- Holds a level, round tank above the floor of a drip pan.
- Datum: the pan's floor, directly under the tank's axis.
- Tank: stainless, 101.6 mm across, axis 103.4 mm up. It will be welded to the saddle.
- Floor: two M6 studs, 7.5 mm across at the weld, 30 mm to either side of the axis, with flanged nuts 14.2 mm across. The welded pipework may put the tank up to 0.7 mm out of place, sideways or lengthways.
- A heat exchanger stands 53 mm to the left of the axis.
- Load: half of a filled 5 kg tank, 25 N.
- Damp, with drips of glycol.
- Two under each tank, so 800 a year.

One folded angle is enough for 25 N. It is laser cut from 2.66 mm 304 sheet, which welds to the tank and stands the damp.

The upright is 84 mm wide, so it stays 11 mm clear of the exchanger. Its top is cut to the tank's own 50.8 mm radius, 66 mm wide at the mouth. The tank settles into this cradle at the right height and is welded along the arc. Under the tank the upright is 52.6 mm high.

The foot is 28 mm long, with two holes 60 mm apart. At 9 mm they let a stud's 7.5 mm foot sit 0.75 mm off centre in any direction, and the nut's flange still covers them. They lie 18 mm from the upright's back, which keeps the nuts off the bend.

The model, in CadQuery:

```python
"""Tank saddle."""

from math import sqrt
import cadquery as cq

T = 1.52
BRACKET_T = 2.66
BRACKET_R = 3
PAN_T = 3.04
LOOP_Z = 75
SHELL_D = 101.6
FOOT_FLOAT = 9
DECK = T + PAN_T
FOOT_L = 28
FOOT_HOLE = 18
TANK_PORT = 33
TANK_Z = LOOP_Z + TANK_PORT
SADDLE_W, SADDLE_SEAT, SADDLE_SPAN = 84, 66, 60


def set_in(outer, wall, branch):
    """How far from a tube's axis a chord of length branch lies, in a circle that is smaller than the tube by its wall. Here the chord is the cradle's mouth."""
    return sqrt((outer / 2 - wall) ** 2 - (branch / 2) ** 2)


def angle(width, height):
    """A bracket that stands in the plane y = 0, with its foot toward +y."""
    return (
        cq.Workplane("YZ")
        .polyline([
            (0, 0),
            (FOOT_L, 0),
            (FOOT_L, BRACKET_T),
            (BRACKET_T, BRACKET_T),
            (BRACKET_T, height),
            (0, height),
        ])
        .close()
        .extrude(width / 2, both=True)
        .edges(cq.selectors.NearestToPointSelector((0, BRACKET_T, BRACKET_T)))
        .fillet(BRACKET_R)
        .edges(cq.selectors.NearestToPointSelector((0, 0, 0)))
        .fillet(BRACKET_R + BRACKET_T)
    )


axis_z = TANK_Z

shell = (
    cq.Workplane("XZ", origin=(0, 0, axis_z - DECK))
    .circle(SHELL_D / 2)
    .extrude(2 * BRACKET_T, both=True)
)
foot_holes = (
    cq.Workplane("XY", origin=(0, FOOT_HOLE, 0))
    .rarray(SADDLE_SPAN, 1, 2, 1)
    .circle(FOOT_FLOAT / 2)
    .extrude(2 * BRACKET_T, both=True)
)

saddle = (
    angle(SADDLE_W, axis_z - DECK - set_in(SHELL_D, 0, SADDLE_SEAT))
    .cut(shell)
    .cut(foot_holes)
)

result = saddle
```
